Three corners of a compressor's enclosure need a post between base and roof, each with a removable panel on both sides. That makes 1,800 posts a year. Measure along either outer face from the sharp outer corner, and depth inward from that face, in mm.

- Height between base and roof: 1,075. Both have corners of R30, and the post is to be flush with them.
- M8 bolts at (70,18) and (18,70), top and bottom, through 4 mm steel end plates welded into the post. They are tightened from inside the machine.
- Panels: flush with the outer faces, edges at 103, with a visible gap of 3.
- Each panel's back, at depth 25, carries a foam strip 9 wide and 4.5 thick, centred at 114. It must be pressed to 3.
- Latch cams turn in behind the post. Their clamping face is at depth 30, their tip at 118.
- Roof, cooler and fan: 150 kg on six posts.
- No dedicated press tools.

The post must hold up a light roof, but above all it must give two panels a seat for their seals and latches. A hollow section would need separate ledges for that. A folded sheet has them in its own edges, so I laser cut 2 mm DC01, fold the lips and bend the corner to R30 in small steps, all on a press brake with stock tools.

Each outer face is 100 mm wide, which leaves the 3 mm gap to the panel. The sheet then turns in and ends in a lip parallel to the face:

- The lip's front is 28 mm deep. With the panel's back at 25 mm, the foam is pressed to 3 mm.
- The sheet's 2 mm bring the lip's back to 30 mm, where the cam clamps.
- The lip is 30 mm wide and ends at 130 mm. It covers the whole foam strip, and the cam reaches 12 mm behind it.

The section stays open toward the machine, so a spanner reaches the bolts. Strength is no issue: even with all 150 kg on one post, 1,470 N / 590 mm² = 2.5 MPa.

The part in CadQuery (millimetres):

```python
"""Corner post."""

import cadquery as cq

HEIGHT = 1310
CORNER_R = 30
DECK = 140
RIM = 95
FRAME_T = 2
EAVES = HEIGHT - RIM
POST_H = EAVES - DECK
POST = 100
LIP = 30
LIP_DEPTH = 28

# One wing of the bent sheet, on its outer and inner faces
wing = [(POST + LIP, LIP_DEPTH), (POST, LIP_DEPTH), (POST, 0)]
inner_wing = [
    (POST + LIP, LIP_DEPTH + FRAME_T),
    (POST - FRAME_T, LIP_DEPTH + FRAME_T),
    (POST - FRAME_T, FRAME_T),
]
outer = wing + [(0, 0)] + [(v, u) for u, v in wing[::-1]]
inner = inner_wing + [(FRAME_T, FRAME_T)] + [(v, u) for u, v in inner_wing[::-1]]

post = cq.Workplane("XY").polyline(outer + inner[::-1]).close().extrude(POST_H)

# Bend radii: CORNER_R outside at the corner; at the other bends the sheet thickness inside, twice that outside
bends = [(0, 0, CORNER_R), (FRAME_T, FRAME_T, CORNER_R - FRAME_T)]
for (u, v), r in [
    (wing[1], FRAME_T),
    (inner_wing[1], 2 * FRAME_T),
    (wing[2], 2 * FRAME_T),
    (inner_wing[2], FRAME_T),
]:
    bends += [(u, v, r), (v, u, r)]

for x, y, r in bends:
    post = post.edges(cq.selectors.NearestToPointSelector((x, y, POST_H / 2))).fillet(r)

result = post
```
